Keep rain out of the joint between a drone's turned aluminium nose band and its pod, from -10 to +40 °C, outdoors and in sun.

- The two flat faces stand 1.2 mm apart when screwed up. Bosses on the pod set this distance, metal to boss.
- Outside diameter of the joint: 176 mm, visible.
- A spigot of 140 mm passes through the middle.
- Six bosses, 6.4 mm across, stand on a 152 mm circle, evenly spaced from the horizontal.
- One 3 mm dowel stands on the same circle, at the top.
- The joint is opened now and then for service.
- Quantity: 300 a year.

The bosses fix the gap, so the seal's squeeze depends only on its thickness. Solid rubber sheet of 1.5 mm, squeezed by a fifth when closed to 1.2 mm, would fail. Solid rubber keeps its volume, so a ring 17.3 mm wide would have to spread about 2 mm past each edge. At 60 Shore A that takes at least 6 kN, or 1 kN on each M3 screw, even on greased faces, and many times more on dry ones. The faces would bow and the band would not reach its bosses.

So the ring is soft closed-cell EPDM sponge, 2 mm thick. Closed to 1.2 mm it is squeezed by 40%, at about 0.1 MPa: some 140 N on each screw, which leaves the faces flat. Sponge sheet can be 0.4 mm thinner than ordered; at 2 mm a quarter of squeeze is then left, at 1.5 mm none.

EPDM stands sun, ozone and frost. The ring is cut flat from sheet by laser, which needs no tool at this volume.

It is 175.6 mm across outside, 0.2 mm inside the visible edge all round, and 141 mm inside, so it drops over the spigot. The six holes are 7 mm, which clears the bosses by 0.3 mm all round. Rubber caught on top of a boss would hold the joint open. The dowel has a 4 mm hole, and since it sits between two screws, it also shows which way up the ring goes.

CAD program (CadQuery, mm):

```python
"""Band gasket."""

import cadquery as cq

BAND_D = 176
BAND_PCD = 152
BAND_PILOT_D = 140
DOWEL_D = 3
GASKET_T, GASKET_STOP_D = 2, 6.4  # soft closed-cell sponge, squeezed by 40% when the band seats on the bosses round its screws

DOWEL_AT = (0, BAND_PCD / 2)

result = (
    cq.Workplane("XY")
    .circle(BAND_D / 2 - 0.2)
    .circle(BAND_PILOT_D / 2 + 0.5)
    .polarArray(BAND_PCD / 2, 0, 360, 6)
    .circle((GASKET_STOP_D + 0.6) / 2)
    .pushPoints([DOWEL_AT])
    .circle((DOWEL_D + 1) / 2)
    .extrude(GASKET_T / 2, both=True)
)
```
